Please design the beam that ties the two long main beams of a driverless platform cart together, 335 mm from the cart's middle. The main beams are 100 mm deep and their inner faces stand 1,296 mm apart. Your beam fits between them, with its top and underside flush with theirs.

Lengthwise beams butt against both of its sides at mid-length. Upright ribs, up to 110 mm deep and 6 mm thick, are welded to its sides as well, and a 12 mm castor pad is welded under it. Both sides and the underside must therefore be flat.

In the worst case half of the 2,000 kg payload stands on its middle, which is 9.8 kN. The cart works indoors. We need 240 a year.

A beam with flat sides all round, 100 mm deep, points to square hollow section. An I-beam would need filler plates wherever a rib meets it. I take 100 x 100 x 5 mm in S355, sawn square to 1,296 mm.

With 9.8 kN at the middle and the ends taken as free to turn, the moment is 9.81 x 1,296 / 4 = 3,180 N·m. The section has about 53 cm³ left where the vent hole is, so the stress is about 60 MPa. That leaves plenty for loads that stand unevenly.

The main beams close both ends when the beam is welded in. One 8 mm hole in the middle of the underside lets the hot air out, which would otherwise blow through the last of the weld. Everything else is welded on, so the beam needs no other machining.

The part in CadQuery (millimetres):

```python
"""Cross beam."""

import cadquery as cq

WIDTH = 1500
SKIN = 2
FRAME_X = WIDTH / 2 - SKIN
BEAM, BEAM_WALL = 100, 5  # the walls take M6 threads
SECTION_R = 1.5  # corner radius of hot-finished hollow sections, in walls
INNER_X = FRAME_X - BEAM
VENT_D = 8

# A length of hollow section along x
bore = (
    cq.Workplane("XY")
    .box(2 * INNER_X, BEAM - 2 * BEAM_WALL, BEAM - 2 * BEAM_WALL)
    .edges("|X")
    .fillet((SECTION_R - 1) * BEAM_WALL)
)
vent = cq.Workplane("XY", origin=(0, 0, -BEAM / 2)).circle(VENT_D / 2).extrude(BEAM_WALL + 4)

result = (
    cq.Workplane("XY")
    .box(2 * INNER_X, BEAM, BEAM)
    .edges("|X")
    .fillet(SECTION_R * BEAM_WALL)
    .cut(bore)
    .cut(vent)
)
```
